- Spacer inside a relief cartridge: it passes the clamping load, guides the pilot poppet and stops the adjuster.
- Datum: top of the pilot seat's flange, where the sleeve stands. Heights run up.
- Pilot seat: 14.8 flange, with an 11.48 register 1.5 high that centres the sleeve.
- Body: 16 bore; ledge at +31.45, open inside 14.1. Clamped between flange and ledge with 7 kN.
- Pilot poppet: 11.4 rim, from +3.96 to +5.56 when shut, lifting 1.4.
- Pilot spring above it: 11 outside.
- Adjuster: 13.42 head, which must stop at +31.45 under about 5 kN from a hard turn of the key.
- Up to 2.4 L/min of pilot oil passes the rim and must reach the gap outside the sleeve, then run down past the flange.
- Yearly need: 10,000, in clean oil.

Clamping is the main load and nothing hammers here, so a turned sleeve in soft 11SMnPb30 is enough. Its length, 31.45, follows from flange and ledge.

One through bore of 11.5 fits the register, the poppet's rim and the spring, and is cut in one chucking with the outside. The upper part is a 15.94 band, centred in the body. Its end serves two neighbours: the outer ring bears on the ledge, the inner ring stops the adjuster. The outer ring has 36 mm², so 7 kN gives about 195 MPa.

Below +10.5 the outside narrows to 14.8, which opens a 0.6 gap for the drain. A 2.5 hole drilled across at +8.2 leads the oil there. Its lower edge is level with the top of the rim at full lift, so the rim doesn't cover it.

CAD program (OpenSCAD, mm):

```openscad
// Stop sleeve.

$fn = 96;

SHOULDER = 31.5;  // above the nose
FINE_EDGE = 0.15;
ROOT_R = 0.5;  // root radius of the pilot seat's register; the bore is chamfered as much at the foot to clear it
CAGE_L = 30.5;
SLEEVE_D = 14.8;  // necks of the cage, pilot seat and foot of the stop sleeve: pilot oil drains round them
FLANGE_T = 1.5;
CHAMBER_D = 11.5;
BAND_D = 15.94;
BAND_FROM = 10.5;
DRAIN_D = 2.5;  // cross hole for the pilot oil, above the travel of the pilot poppet's rim
DRAIN_Z = 8.2;
HEAD_L = 6.5;
SET_TRAVEL = 3.25;  // each way from 150 bar, about five turns in all
BODY_TOP = 57.2;
SCREW_TAP_L = 12.25;
STOP_Z = CAGE_L + FLANGE_T;
NUT_Z = SHOULDER + BODY_TOP;
SCREW_Z = NUT_Z - SCREW_TAP_L - SET_TRAVEL - HEAD_L;
STOP_L = SCREW_Z - SET_TRAVEL - STOP_Z;

// Height of a cone between two diameters, its angle taken from the flat.
function rise(d0, d1, angle = 45) = abs(d1 - d0) / 2 * tan(angle);

// Outlines as [diameter, z], from the foot up.
STOP_OUTSIDE = [
    [SLEEVE_D - 2 * FINE_EDGE, 0],
    [SLEEVE_D, FINE_EDGE],
    [SLEEVE_D, BAND_FROM - rise(SLEEVE_D, BAND_D)],
    [BAND_D, BAND_FROM],
    [BAND_D, STOP_L - FINE_EDGE],
    [BAND_D - 2 * FINE_EDGE, STOP_L]
];
STOP_INSIDE = [
    [CHAMBER_D + 2 * ROOT_R, 0],
    [CHAMBER_D, ROOT_R],
    [CHAMBER_D, STOP_L]
];

// Half section of the wall: up the outside, down the inside.
module half_section(outside, inside) {
    polygon([
        for (p = outside) [p[0] / 2, p[1]],
        for (i = [len(inside) - 1 : -1 : 0]) [inside[i][0] / 2, inside[i][1]]
    ]);
}

module sleeve() {
    difference() {
        rotate_extrude()
            half_section(STOP_OUTSIDE, STOP_INSIDE);
        translate([0, 0, DRAIN_Z])
            rotate([0, 90, 0])
                cylinder(d = DRAIN_D, h = BAND_D, center = true);
    }
}

sleeve();
```
